Rotor blade for the lower of two opposed rotors on an indoor toy helicopter; that rotor turns anticlockwise seen from above.

The blade hangs on a 2.0 mm upright pin, 13.8 mm from the mast, between two plates 1.6 mm apart. The plates' central block ends 3.25 mm from the pin, toward the mast, and is 6.2 mm wide there. The blade should fold freely about 90° each way when it hits something. Its tip must stay within 90 mm of the mast.

Two blades share 0.113 N of lift in hover at 2,300 rpm, and 1.7 times that at 3,000 rpm. The other rotor works 32 mm above with blades of about 14 to 17° pitch; both rotors must take the same torque, or the toy spins. It will hit fingers and furniture. The moulder's thinnest wall is 0.7 mm. Two per toy makes 1,000,000 a year.

Fingers come first: a thin, light PP blade bends and folds away where a stiffer plastic would cut or snap. It is 0.71 mm thick, next to the moulder's limit, and weighs about 0.6 g.

The tip lies 80 mm from the mast. The chord falls from about 18 mm near the root to 10 mm. With a mean of 14 mm, hover asks for a lift coefficient near 0.7, which a thin cambered plate can give. Pitch runs from about 18° inboard to 15° at the tip. That includes 1° added because the blade works in the upper rotor's wash and must still absorb equal torque.

The root thickens to 1.4 mm, which leaves 0.2 mm between the plates. Its round end, 3.1 mm in radius, turns just clear of the block, with a 2.2 mm hole on the pin. Where the neck runs out into the thin blade, full thrust bends it at about 5 MPa. The even wall and open curve mould without slides.

The model, in CadQuery:

```python
"""Lower blade. The origin lies on the pin's axis, halfway through the root's thickness; z is up, the mast stands at x = -13.8 and the leading edge faces +y."""

import math
import cadquery as cq

LOWER, UPPER = 1, -1  # the lower rotor turns anticlockwise from above, the upper one clockwise
THIN_WALL = 0.71
PIVOT_PLAY = 0.2
BLADE_PIN_D = 2
BLADE_EYE_R, BLADE_ROOT_T, BLADE_T, BLADE_NECK = 3.1, 1.4, THIN_WALL, 3.6
BLADE_PLAN = [(0, -BLADE_EYE_R, 0), (6.2, -BLADE_EYE_R, 7), (11.6, -14.6, 2.5), (66.6, -10.4, 2), (64.6, -0.3, 3.5), (5.2, 4.7, 2), (BLADE_NECK, BLADE_EYE_R, 0), (0, BLADE_EYE_R, 0)]
CAMBER_Y = (8, -5, -18)
CAMBER_ROWS = [(-6, BLADE_ROOT_T, (0, 0, 0)), (BLADE_NECK, BLADE_ROOT_T, (0, 0, 0)), (8, BLADE_T, (1.3, 0.1, -6.5)), (70, BLADE_T, (-0.4, 0.2, -6.2))]
EXTRA_PITCH = {LOWER: 1, UPPER: 0}  # degrees: the lower rotor works in the upper one's wash, and must take the same torque


def tan(degrees):
    return math.tan(math.radians(degrees))


def outline(corners, height):
    """A prism through corners (x, y, radius), halfway above and below the XY plane."""
    prism = cq.Workplane("XY", origin=(0, 0, -height / 2)).polyline([corner[:2] for corner in corners]).close().extrude(height)
    for x, y, radius in corners:
        if radius:
            prism = prism.edges(cq.selectors.NearestToPointSelector((x, y, 0))).fillet(radius)
    return prism


def camber_sheet(hand):
    """The cambered sheet from which a blade is cut."""
    control = lambda a, b, c: b * 2 - (a + c) * 0.5
    sections = []
    for x, t, heights in CAMBER_ROWS:
        steeper = tan(EXTRA_PITCH[hand]) if x > BLADE_NECK else 0
        middle = a, b, c = [cq.Vector(x, hand * y, z + y * steeper) for y, z in zip(CAMBER_Y, heights)]
        halves = [cq.Vector(0, 0, t / 2 * along.Length / abs(along.y)) for along in (control(a, b, c) - a, c - a, c - control(a, b, c))]  # an even wall on the slope
        upper = [point + half for point, half in zip(middle, halves)]
        lower = [point - half for point, half in zip(middle, halves)][::-1]
        curves = [cq.Edge.makeBezier([points[0], control(*points), points[2]]) for points in (upper, lower)]
        sections.append(cq.Wire.assembleEdges([curves[0], cq.Edge.makeLine(upper[-1], lower[0]), curves[1], cq.Edge.makeLine(lower[-1], upper[0])]))
    return cq.Workplane(obj=cq.Solid.makeLoft(sections, True))


hand = LOWER

wing = (
    outline([(x, hand * y, r) for x, y, r in BLADE_PLAN], 20)
    .union(cq.Workplane("XY").circle(BLADE_EYE_R).extrude(10, both=True))
    .cut(cq.Workplane("XY").circle((BLADE_PIN_D + PIVOT_PLAY) / 2).extrude(10, both=True))
    .intersect(camber_sheet(hand), clean=True)
)

result = wing
```
